Holds a motor and its reduction gear in a model warship. Datum: the gear wheel's axis, at the mount's forward face; distances run aft, up and outboard.
- The wheel is 35.2 mm across and 23.2 mm over its bosses. It turns between two flanged bearings, 10 mm across, 4 mm wide, with 1 mm flanges inward. Their inner faces lie 4 and 28 mm aft.
- The motor, 36 mm across, stands on the forward face, 23.6 mm outboard. It has a 13 mm boss and two M3 holes, 12.5 mm above and below its axis.
- Its pinion, 15.2 mm across, and its screws go on from aft.
- A wooden bed lies 26 mm below the axis, with screws of 2.9 mm 16 mm aft, 13 mm inboard and 35 mm outboard.
- Wheel torque: 0.3 N m at most.
- Damp; two a year.

Both bearings and the motor must keep their places relative to one another, so one piece of metal holds all three. I bend a channel from 3 mm 5052 sheet, which takes the 3 mm inside radius and resists fresh water. For two a year it needs no tool of its own.

The channel is 32 mm long outside. Bearings pressed in from within then end flush with it, with their flanges against the walls. Bends are not exact, so the two 9.99 mm seats are reamed in line afterwards.

The forward wall is 58 mm wide and 45 mm high and backs the motor's face, all but a sliver at its outboard edge. The after wall carries only a bearing. I cut it off 15 mm outboard of the axis, 1 mm short of the pinion's teeth, so that pinion and motor screws go in straight from aft.

The tooth load is 0.3 / 0.0168, about 18 N, which is little for these walls.

The part in CadQuery (millimetres):

```python
"""Port motor mount. A channel about the gear wheel's shaft, drawn for starboard and then mirrored. The motor stands on its forward wall, outboard.

From the datum Z runs aft and Y up; outboard is +X as drawn, and -X in the result.
"""

import cadquery as cq

PORT, STARBOARD = 1, -1
SIDES = (PORT, STARBOARD)
MODULE = 0.8
PINION_TEETH = 17
WHEEL_TEETH = 42
GEAR_CENTRES = MODULE * (PINION_TEETH + WHEEL_TEETH) / 2
MOUNT_T = 3
MOUNT_L = 32
MOUNT_DROP = 26
MOUNT_SPAN, MOUNT_TOP, MOUNT_LUG, MOUNT_LUG_X, MOUNT_SCREWS = (-18, 40), 19, 11, 15, (-13, 35)
BEARING_SEAT = 9.99
MOTOR_BOSS = 13
MOTOR_HOLES = 25
CLEAR = 3.4


def handed(part, side):
    return part.mirror("YZ") if side == STARBOARD else part


def motor_holes(x=0):
    return [(x, side * MOTOR_HOLES / 2) for side in SIDES]


side = PORT

x0, x1 = MOUNT_SPAN
height = MOUNT_TOP + MOUNT_DROP
channel = (
    cq.Workplane("XY", origin=(x0, -MOUNT_DROP, 0))
    .box(x1 - x0, height, MOUNT_L, centered=False)
    .edges("|X and <Y")
    .fillet(2 * MOUNT_T)
)
inside = (
    cq.Workplane("XY", origin=(x0, MOUNT_T - MOUNT_DROP, MOUNT_T))
    .box(x1 - x0, height, MOUNT_L - 2 * MOUNT_T, centered=False)
    .edges("|X and <Y")
    .fillet(MOUNT_T)
)
mount = channel.cut(inside)
for corner in ((x0, MOUNT_LUG, MOUNT_L / 2), (MOUNT_LUG_X, -MOUNT_DROP, MOUNT_L - 2 * MOUNT_T - 2)):
    mount = mount.cut(cq.Workplane("XY", origin=corner).box(100, 100, 100, centered=False))

bearing = cq.Workplane("XY").circle(BEARING_SEAT / 2).extrude(MOUNT_L)
boss = cq.Workplane("XY").center(GEAR_CENTRES, 0).circle((MOTOR_BOSS + 0.2) / 2).extrude(MOUNT_L)
motor_screws = cq.Workplane("XY").pushPoints(motor_holes(GEAR_CENTRES)).circle(CLEAR / 2).extrude(MOUNT_L)
mount_screws = (
    cq.Workplane("XZ", origin=(0, -MOUNT_DROP, 0))
    .pushPoints([(x, MOUNT_L / 2) for x in MOUNT_SCREWS])
    .circle(CLEAR / 2)
    .extrude(-MOUNT_T)
)
mount = mount.cut(bearing).cut(boss).cut(motor_screws).cut(mount_screws)

result = handed(mount, -side)
```
